Front half of a toy robot's chest; arms and boards are built into it from behind, and trim is laid on from the front and screwed from behind. 50,000 a year, in the accent colour. In mm: x from the middle, y forward of the seam, z above the underside.
- Top at z 113, with half of a neck bearing for a 28 journal. Sides at x ±73, with half holes for gearbox necks of 19.4 at z 80.
- Lugs 2.4 thick, centred on the seam: gearboxes at (±41.5, z 104.6 and 31.2), waist at (±30, z 12). The waist's lugs also have 2.9 holes for pegs at z 5.5, and its round collar, 24 across, comes up through the middle of the underside.
- Rear shell: screws through all lugs but the lower gearbox ones, and at (±60, z 58). Its lip, 1.4 high and 1.1 under the skin, enters this part along the seam.
- Main board: y 14, holes (±21, z 19 and 89). Chest board: front face y 31.5, holes (±20, z 69). Its lamp shines through the chest at x 0, z 45.
- Button bezel: 28 across, seat at y 39.4, z 69.
- White trim: 4.6 bosses at (±48, z 84), (0, z 21), (±9, z 46), which end at y 31, 35 and 37.
- A 70 N sideways pull on a hand puts 14 N m on a gearbox.

Arms and boards come in from behind and the trim from the front, so the part is an ABS half shell with a 2 mm wall, and posts, pockets and ribs all lie along y. The mould then opens straight. The outside is sprayed.

Eight 5.4 mm posts take the screws. Six of them end just short of the lugs, so those screws clamp the lugs and not the shells. The posts are long; the first 14 mm of each bore is 3.6 mm wide, which gives the core pin a sturdy root. Ribs 0.9 mm thick tie the posts at the flanks, the waist and the lower gearbox lugs to the side wall.

The underside has draft and would rock on the waist, so two ribs under it have level faces. Cups sunk into the chest take the bosses of the trim and the bezel, and its screws stay inside. A raised frame surrounds the white plate.

The 14 N m of a sideways pull goes into the seam around the gearbox's neck and into its posts. That has to be tested.

The model, in CadQuery:

```python
"""Torso front. Heights count from the floor under the robot, 166 below this part's underside; its front is toward -y."""

import math
import cadquery as cq

LEFT, RIGHT = 1, -1  # the robot's own sides, along x
SIDES = (LEFT, RIGHT)
X, Y, Z = cq.Vector(1, 0, 0), cq.Vector(0, 1, 0), cq.Vector(0, 0, 1)
WALL = 2.0
THIN = 1.5
SLOPE = math.tan(math.radians(0.7))  # least draft
PLAY = 0.15
LIP_HEIGHT, GROOVE_INSET = 1.4, 0.95  # step joint of the shell halves
ROOT_INSET = 1.4
LUG = 2.4  # tongues that the shell screws clamp
POST_FACE = LUG / 2 + 0.02
BIG = (2.6, 2.1, 2.9, 5.4)
SMALL = (2.2, 1.75, 2.4, 4.6)
CORE_PIN, POST_BORE = 10.5, (3.6, 14)  # a core pin's length over its root's diameter; the wide first step in a long post
RIB = 0.9
BOARD = 1.6
NECK_JOURNAL_R = 14
TORSO = ((162, 35, 29, 2.1), (167, 46, 35.5, 2.2), (177, 54, 38.5, 2.4), (195, 61.5, 41, 2.5), (214, 68.5, 42.3, 2.5),
         (232, 79, 42.5, 2.4), (250, 83, 41, 2.4), (264, 79, 36.5, 2.4), (273, 63, 30.5, 2.4), (280, 38, 22.5, 2.3))
TORSO_BOTTOM, TORSO_TOP, TORSO_SIDE, SHOULDER_Z = 166, 279, 73, 246
YOKE, YOKE_PROUD = [(0, 263.5), (14, 264.3), (26, 267.5), (34, 273), (38, 286), (0, 300)], 1.3  # raised collar under the neck
PLATE = [(0, 204), (9, 205), (15, 211), (16.5, 222), (16.5, 236), (15, 247), (9, 253), (0, 254)]
FRAME_PROUD = 1.4
FRAME_WIDTH = 5.2
BUTTON_Z = 235
BEZEL_R = 12.4
LAMP_Z = 211
BEZEL_SEAT = -39.4
PANEL_SCREWS, PLATE_SCREWS = [(48, -31, 250), (-48, -31, 250), (0, -35, 187)], [(side * 9, -37, 212) for side in SIDES]
CHEST_BOARD_AT = (0, -29.9, 224)
CHEST_BOARD_HOLES = [(side * 20, BUTTON_Z - 224) for side in SIDES]
MAIN_BOARD_AT = (0, -14, 220)
MAIN_BOARD_HOLES = [(side * 21, up * 35) for up in (1, -1) for side in SIDES]
WAIST_TOP_SCREWS = [(side * 30, 178) for side in SIDES]
WAIST_BORE = 21
WAIST_PEGS, WAIST_PEG = [(x, 171.5) for x, _ in WAIST_TOP_SCREWS], (1.2, 2.4)  # they line up the waist's lugs before the back is on
FLANK_SCREWS = [(side * 60, 224) for side in SIDES]
RUNNER_X = 17
RUNNER = (3, 27, 0.8)
GEARBOX_X = 51
GEARBOX_EARS = (24.6, -48.8)
GEARBOX_EAR_Z = -9.5
JOURNAL_D = 16
CASE_NECK_D = JOURNAL_D + 3.4
UPPER_EARS, LOWER_EARS = ([(side * (GEARBOX_X + GEARBOX_EAR_Z), SHOULDER_Z + y) for side in SIDES] for y in GEARBOX_EARS)  # the lower ones have screws of their own


def sin(degrees):
    return math.sin(math.radians(degrees))


def cos(degrees):
    return math.cos(math.radians(degrees))


def group(bodies):
    """Several bodies on one stack, to be added or cut together."""
    return cq.Workplane().newObject([body.val() for body in bodies])


def cone(at, way, d, length, lean=1):
    """A round feature of diameter d at its start; it widens (1) or narrows (-1) by the draft, or is straight (0)."""
    at = cq.Vector(at)
    if lean:
        return cq.Workplane(obj=cq.Solid.makeCone(d / 2, d / 2 + lean * SLOPE * length, length, at, way))
    return cq.Workplane(obj=cq.Solid.makeCylinder(d / 2, length, at, way))


def block(x, y, z, lean=0):
    """A box over three spans. It has these sizes at its rear end, from which it runs toward the front, and leans like a cone."""
    width, length, height = (abs(span[1] - span[0]) for span in (x, y, z))
    grow = 2 * lean * SLOPE * length
    return (
        cq.Workplane("XZ", origin=(sum(x) / 2, max(y), sum(z) / 2))
        .rect(width, height)
        .workplane(offset=length)
        .rect(width + grow, height + grow)
        .loft(ruled=True)
    )


def about(middle, size):
    return middle - size / 2, middle + size / 2


ALL = about(0, 700)


def mirrored(half):
    return half + [(-x, z) for x, z in half[-2:0:-1]]


def loop(points, parameters):
    return cq.Wire.assembleEdges([cq.Edge.makeSpline(points, periodic=True, parameters=parameters)])


def prism(half, y0, y1, grow=0.0, lean=0):
    """A smooth symmetric outline (x, z), grown by grow at y0 and drawn to y1."""
    points, outlines = [cq.Vector(x, 0, z) for x, z in mirrored(half)], []
    normals = [Y.cross((after - p).normalized() + (p - before).normalized()).normalized()
               for before, p, after in zip(points[-1:] + points, points, points[1:] + points[:1])]
    steps = [0.0]
    for p, after in zip(points, points[1:] + points[:1]):
        steps.append(steps[-1] + (after - p).Length)
    for y, out in ((y0, grow), (y1, grow + lean * 1.5 * SLOPE * abs(y1 - y0))):
        outlines.append(loop([p + n * out + Y * y for p, n in zip(points, normals)], steps))
    return cq.Workplane(obj=cq.Solid.makeLoft(outlines, True))


def eased(rows, step):
    """Rows at even steps, on curves that pass through the given ones and never overshoot them."""
    spans = [math.hypot(b[0] - a[0], max(abs(v - u) for u, v in zip(a[1:3], b[1:3]))) for a, b in zip(rows, rows[1:])]
    rates = [[(v - u) / h for u, v in zip(a, b)] for a, b, h in zip(rows, rows[1:], spans)]
    slopes = [rates[0], *([2 * p * q / (p + q) if p * q > 0 else 0 for p, q in zip(a, b)] for a, b in zip(rates, rates[1:])), rates[-1]]
    out, count = [], round(sum(spans) / step)
    for i in range(count + 1):
        s, k = i * sum(spans) / count, 0
        while k < len(spans) - 1 and s > spans[k]:
            s, k = s - spans[k], k + 1
        t, h = s / spans[k], spans[k]
        out.append([(1 + 2 * t) * (1 - t) ** 2 * a + t * (1 - t) ** 2 * h * p + t * t * (3 - 2 * t) * b + t * t * (t - 1) * h * q
                    for a, b, p, q in zip(rows[k], rows[k + 1], slopes[k], slopes[k + 1])])
    return out


def torso_skin(inset):
    """A smooth body lofted through the torso's rows, inset under its skin; its sections close at the rear."""
    count, grid, sections = 24, [], []
    turns = [90 + 360 * k / count for k in range(count)]
    for z, width, depth, full in eased(TORSO, 7):
        reach = [(abs(cos(t)) ** full + abs(sin(t)) ** full) ** (-1 / full) for t in turns]
        grid.append([cq.Vector(width * r * cos(t), depth * r * sin(t), z) for t, r in zip(turns, reach)])
    for i, ring in enumerate(grid):
        below, above = grid[max(i - 1, 0)], grid[min(i + 1, len(grid) - 1)]
        points = [p - (ring[(k + 1) % count] - ring[k - 1]).cross(above[k] - below[k]).normalized() * inset for k, p in enumerate(ring)]
        if i in (0, len(grid) - 1):
            level = sum(q.z for q in points) / count
            points = [cq.Vector(p.x, p.y, level) for p in points]
        sections.append(loop(points, list(range(count + 1))))
    return cq.Workplane(obj=cq.Solid.makeLoft(sections))


def flats(x, z, inset):
    """The drafted flat faces that bound the shell half."""
    lead = 12
    grow = lead * SLOPE - inset
    return block((x[0] - grow, x[1] + grow), (lead, -90), (z[0] - grow, z[1] + grow), -1)


def torso_body(inset):
    return torso_skin(inset).intersect(flats(about(0, 2 * TORSO_SIDE), (TORSO_BOTTOM, TORSO_TOP), inset))


def half_shell():
    """The front half of the hollow body, with a step for the rear one's lip."""
    return (
        torso_body(0).intersect(block(ALL, (0, -200), ALL))
        .cut(torso_body(GROOVE_INSET).intersect(block(ALL, (-LIP_HEIGHT - 0.1, 200), ALL)))
        .cut(torso_body(WALL))
    )


def pilot(at, way, screw, depth):
    return cone(at, way, screw[1], depth, -1)


def add_posts(part, places, inside, screw=BIG, depth=None, bore=0):
    """Screw bosses that run from their faces forward into the wall. Without a depth they are cored down to it, or as far as the core pin may reach; bore: the length of a wide first step."""
    part = part.union(group(inside.intersect(cone(at, -Y, screw[3], 70)) for at in places))
    reach = CORE_PIN * (POST_BORE[0] if bore else screw[1]) - bore
    part = part.cut(group(pilot(at, -Y, screw, depth) if depth else inside.intersect(pilot(cq.Vector(at) - Y * bore, -Y, screw, reach))
                          for at in places))
    if bore:
        part = part.cut(group(cone(at, -Y, POST_BORE[0], bore, -1) for at in places))
    return part


def stays(places, inside):
    """Ribs that tie long bosses to the side wall."""
    return group(inside.intersect(block((x, 5 * x), (-3, -60), about(z, RIB), 1)) for x, z in places)


def gussets(places, inside, drop):
    """Upright ribs that stiffen long bosses against a pull along the body."""
    return group(inside.intersect(block(about(x, RIB), (-3, -60), (z, z - drop), 1)) for x, z in places)


def torso_openings():
    """Half bores for the neck, the gear cases and the waist, and slots for the waist's lugs."""
    return group([
        cone((0, 0, TORSO_TOP - 4), Z, 2 * (NECK_JOURNAL_R + PLAY), 6, 0),
        cone((0, 0, TORSO_BOTTOM - 1), Z, WAIST_BORE + 2 * THIN + 2 * PLAY, 5, 0),
        *(cone((side * (TORSO_SIDE - 4), 0, SHOULDER_Z), X * side, CASE_NECK_D + 0.4, 5, 0) for side in SIDES),
        *(block(about(x, 10.6), about(0, 3.2), (TORSO_BOTTOM - 1, TORSO_BOTTOM + 4)) for x, _ in WAIST_TOP_SCREWS),
    ])


def runners():
    """Level ribs under the drafted floor, so that the torso can't rock on the waist."""
    width, length, height = RUNNER
    level = block(ALL, ALL, (TORSO_BOTTOM, TORSO_BOTTOM + height))
    return group(level.intersect(block(about(side * RUNNER_X, width), (0, -length), about(TORSO_BOTTOM, 4), -1)) for side in SIDES)


def trim_socket(at, grow=0.0):
    """The cup that takes a boss of the chest trim."""
    return cone(cq.Vector(at) + Y * grow, -Y, SMALL[3] + 0.3 + 2 * grow, 16)


def button_pocket(grow=0.0):
    return cone((0, BEZEL_SEAT + grow, BUTTON_Z), -Y, 2 * (BEZEL_R + 1.8 + grow), 10)


inside = torso_body(ROOT_INSET)
frame = prism(PLATE, -36, -50, FRAME_WIDTH, -1).cut(prism(PLATE, -35, -51, PLAY, 1))
yoke = prism(YOKE, -8, -45, 0, -1).intersect(flats(ALL, (TORSO_BOTTOM, TORSO_TOP - 0.4), 0))
part = (
    half_shell()
    .union(frame.intersect(torso_skin(-FRAME_PROUD)).cut(torso_skin(1)))
    .union(yoke.intersect(torso_skin(-YOKE_PROUD)).cut(torso_body(1)))
    .cut(torso_openings())
    .union(runners())
    .union(stays(FLANK_SCREWS + LOWER_EARS + WAIST_TOP_SCREWS, inside))
    .union(gussets(WAIST_TOP_SCREWS, inside, 13))
    .union(group(inside.intersect(block(about(x, WAIST_PEG[0]), (LUG / 2, -60), about(z, WAIST_PEG[1]), 1)) for x, z in WAIST_PEGS))
)

fixings = [(x, -POST_FACE, z) for x, z in UPPER_EARS + WAIST_TOP_SCREWS + FLANK_SCREWS + LOWER_EARS]
part = add_posts(part, fixings, inside, bore=POST_BORE[1])
part = add_posts(part, [(x, MAIN_BOARD_AT[1], MAIN_BOARD_AT[2] + z) for x, z in MAIN_BOARD_HOLES], inside, SMALL)
part = add_posts(part, [(x, CHEST_BOARD_AT[1] - BOARD, CHEST_BOARD_AT[2] + z) for x, z in CHEST_BOARD_HOLES], inside, SMALL, 6)

trim_screws = PANEL_SCREWS + PLATE_SCREWS
result = (
    part
    .union(group(inside.intersect(cup) for cup in [button_pocket(THIN), *(trim_socket(at, THIN) for at in trim_screws)]))
    .cut(group([button_pocket(), *(trim_socket(at) for at in trim_screws)]))
    .cut(group(cone(at, Y, SMALL[2], WALL, 0) for at in trim_screws))
    .cut(group(cone((0, -46, z), Y, d, 9, 0) for z, d in ((BUTTON_Z, 6), (LAMP_Z, 4))))
)
```
